Datum: crank axis; mm ahead, then height.

- Joins a crimping head to its drive. It spaces two 12 mm frame plates 24 apart, with M6 screws at 68, ±35 and 6 mm dowels at 71, ±25.5.
- The head has two side plates, 12 apart inside, which end at 84 ahead. Two 4.97 mm studs through them, at 93, +37 and 94.5, −8.5, must alone locate the head.
- A push rod passes through, 5 to 11 above the axis at the studs, and strokes 9. At its foremost, 40 mm springs reach 65.4, a 23 mm sleeve 72.5, and a 20 mm collar with flats 15.2 apart 77.5. The rod's fork ahead is 13 high and 11.6 wide.
- A 4 mm cable bush passes above the rod.
- Rod thrust: 6.5 kN per crimp, about 12 kN in a stall. It pushes the head forwards.
- 1,500 a year.

The head must sit on its studs and nowhere else. The block's face therefore stops 0.5 mm behind the side plates, and two lugs, 12 mm wide, reach forward between them with 5 mm holes.

The rod runs close to the lower stud, which takes about 70% of the thrust, 8.5 kN in a stall. Beside the hole that lug has 5.5 × 12 = 66 mm², so about 130 N/mm². S235 bears that.

A slot 24 high and 16 wide, with 4 mm corners, lets the fork through. Near the end of the stroke the rod's axis sinks to 3.7 mm above the crank's at 79 ahead, and the fork's lower edges would clear 5.5 mm corners by only 0.05 mm, while the fork has 0.2 mm of play either way between the side plates. It could rub there; the 4 mm corners leave 0.6 mm. From behind, stepped pockets follow the springs, sleeve and collar. The collar's pocket ends 79 mm ahead of the axis, 1.5 mm beyond its stroke.

With its pockets, lugs and cross holes, the block is milled from flat bar. Width, face and lugs come from one set-up, so the lugs stand square to the frame plates. It is then blackened.

CAD program (CadQuery, mm):

```python
"""Nose block. It spaces the frame plates; the head's side plates stand clear of its face, and the fitted studs in its two lugs alone locate them.
The origin is on the crank axis, midway between the frame plates: x points back, so what lies ahead is negative, y up and z across. MOUNT_STUDS and PLATE_BACK count from the jaw's pivot."""

import cadquery as cq

BUSH_PLAY = 0.1
PIVOT_Y, PIVOT_Z = -64, 66
JAW_W = 12
PLATE_BACK = 73
PRESS = 0.02
MOUNT_STUDS = [(64, 30), (62.5, -15.5)]
STUD_BODY = {8: 10, 6: 8, 4: 5}  # thread: fitted body
CRANK_Y = 93
CRANK_Z = 59
FRAME_GAP = 24
NOSE_SCREWS = [(-68, -35), (-68, 35)]
NOSE_DOWELS = [(-71, -25.5), (-71, 25.5)]
NOSE_BACK, NOSE_BOTTOM, NOSE_TOP, ROD_SLOT_AT, ROD_SLOT, WIRE_HOLE_AT = -60, -41, 45.5, 8, (24, 16, 4), 42.5  # the slot's corners clear the fork's lower edges
NOSE_STEPS, NOSE_STEP_R = [(-65, -19, 28), (-67.5, -19, 20), (-75, -10, 20)], 2  # floor, bottom and top of the room for the spring pack
COLLAR_ROOM_AT, COLLAR_ROOM, COLLAR_FLOOR = 6, (28, *ROD_SLOT[1:]), -79  # and for the push rod's collar
WIRE_HOLE_D = 4 + BUSH_PLAY
DOWEL_D = 6
NOSE_LUG, NOSE_LUG_R, NOSE_GAP = 6, (3, 1), 0.5  # from a mount stud's axis to its lug's tip and underside; lower and upper corner; air behind the side plates
CLEAR = {2: 2.4, 3: 3.4, 4: 4.5, 5: 5.5, 6: 6.6}


def minus(a, b):
    return (a[0] - b[0], a[1] - b[1])


CRANK = (CRANK_Y - PIVOT_Y, CRANK_Z - PIVOT_Z)
NOSE_FACE = PLATE_BACK + NOSE_GAP - CRANK[0]
NOSE_STUDS = [minus(p, CRANK) for p in MOUNT_STUDS]
NOSE_LUGS = [(y - NOSE_LUG, z - NOSE_LUG, top) for (y, z), top in zip(NOSE_STUDS, (NOSE_TOP, ROD_SLOT_AT - ROD_SLOT[0] / 2))]  # tip, underside, top


block = (
    cq.Workplane("XY")
    .box(NOSE_BACK - NOSE_FACE, NOSE_TOP - NOSE_BOTTOM, FRAME_GAP, centered=(False, False, True))
    .translate((NOSE_FACE, NOSE_BOTTOM, 0))
)
for tip, low, high in NOSE_LUGS:
    lug = (
        cq.Workplane("XY")
        .box(NOSE_FACE - tip, high - low, JAW_W, centered=(False, False, True))
        .edges("|Z and <X and <Y").fillet(NOSE_LUG_R[0])
        .edges("|Z and <X and >Y").fillet(NOSE_LUG_R[1])
        .translate((tip, low, 0))
    )
    block = block.union(lug)

for places, d in ((NOSE_STUDS, STUD_BODY[4]), (NOSE_SCREWS, CLEAR[6]), (NOSE_DOWELS, DOWEL_D - PRESS)):
    block = block.cut(cq.Workplane("XY").pushPoints(places).circle(d / 2).extrude(FRAME_GAP, both=True))

# ways for the push rod and the guard switch's wires
rod_slot = (
    cq.Workplane("YZ", origin=(NOSE_BACK, ROD_SLOT_AT, 0))
    .rect(*ROD_SLOT[:2])
    .extrude(-45)
    .edges("|X").fillet(ROD_SLOT[2])
)
wire_hole = cq.Workplane("YZ", origin=(NOSE_BACK, WIRE_HOLE_AT, 0)).circle(WIRE_HOLE_D / 2).extrude(-45)
collar_room = (
    cq.Workplane("YZ", origin=(COLLAR_FLOOR, COLLAR_ROOM_AT, 0))
    .rect(*COLLAR_ROOM[:2])
    .extrude(NOSE_BACK - COLLAR_FLOOR)
    .edges("|X").fillet(COLLAR_ROOM[2])
)
block = block.cut(rod_slot).cut(wire_hole).cut(collar_room)

for floor, low, high in NOSE_STEPS:
    step = (
        cq.Workplane("XY")
        .box(-floor, high - low, FRAME_GAP, centered=(False, False, True))
        .edges("|Z").fillet(NOSE_STEP_R)
        .translate((floor, low, 0))
    )
    block = block.cut(step)

result = block
```
